Two electric actuators raise a robot's arm, one along each side of the hull. Their rear eyes push back on this part, above the deck, where the space between the two sides is free.

Measured outward from the hull's centre plane, the same on both sides:

- A 10 mm steel bracket plate with a 25 mm hole stands from 205 to 215 mm.
- The actuator's eye, 20 mm bore and 20 mm wide, is centred at 249 mm and swings on the part.
- Each actuator pushes or pulls with up to 6 kN, square to the part's axis.

The brackets are thin and must not be twisted by the overhang. The part must stay put sideways, and the actuators must come off from outside. It lives outdoors. One per robot, 40 a year.

Each eye hangs 39 mm outside the middle of its bracket, which makes 6,000 × 39 = 234 N m. A short stub would put that into a 10 mm plate. One shaft right across lets the two sides balance each other, and the brackets carry only the push.

In the 24.95 mm seats the stress is 234,000 / 1,525 mm³ = 153 MPa, comfortable for quenched and tempered 42CrMo4.

The middle stays as 32 mm bright bar, so only the ends are turned. The shoulders at 204.5 mm stop sideways movement, with 0.5 mm of play at each bracket. Outside the brackets, the next step at 238.5 mm locates the eye, which runs on a 19.95 mm journal. A circlip groove beyond it lets the actuator slide off outward. The whole shaft is 527 mm long.

Bare 42CrMo4 rusts outdoors, and rust would hold the eyes on their journals. The middle is therefore painted. The seats and journals have only 0.05 mm of play, too little for paint, so they are masked and then greased.

CAD program (OpenSCAD, mm):

```openscad
// Anchor shaft.

$fn = 96;

PIN_FIT = 19.95;
HULL_X = 205;
RAM_X = 249;

CIRCLIP = [19, 1.2];  // DIN 471 for a 20 mm shaft: groove, thickness

// A body of revolution about z, through corners [diameter, z].
module turn(profile) {
    rotate_extrude()
        polygon([for (c = profile) [c[0] / 2, c[1]]]);
}

// The corners of a DIN 471 groove that begins at z.
function groove(shaft, z) = [
    [shaft, z],
    [CIRCLIP[0], z],
    [CIRCLIP[0], z + CIRCLIP[1] + 0.1],
    [shaft, z + CIRCLIP[1] + 0.1]
];

// A pivot pin's groove and chamfered end.
function pin_end(z, chamfer = 0.8) = concat(
    groove(PIN_FIT, z),
    [
        [PIN_FIT, z + 4 - chamfer],
        [PIN_FIT - 2 * chamfer, z + 4],
        [0, z + 4]
    ]
);

module anchor_shaft() {
    chamfer = 0.5;
    half = concat(
        [
            [32, HULL_X - 0.5],
            [24.95, HULL_X - 0.5],
            [24.95, RAM_X - 10.5 - chamfer],
            [24.95 - 2 * chamfer, RAM_X - 10.5],
            [PIN_FIT, RAM_X - 10.5]
        ],
        pin_end(RAM_X + 10.5)
    );
    turn(concat(
        [for (i = [len(half) - 1 : -1 : 0]) [half[i][0], -half[i][1]]],
        half
    ));
}

anchor_shaft();
```
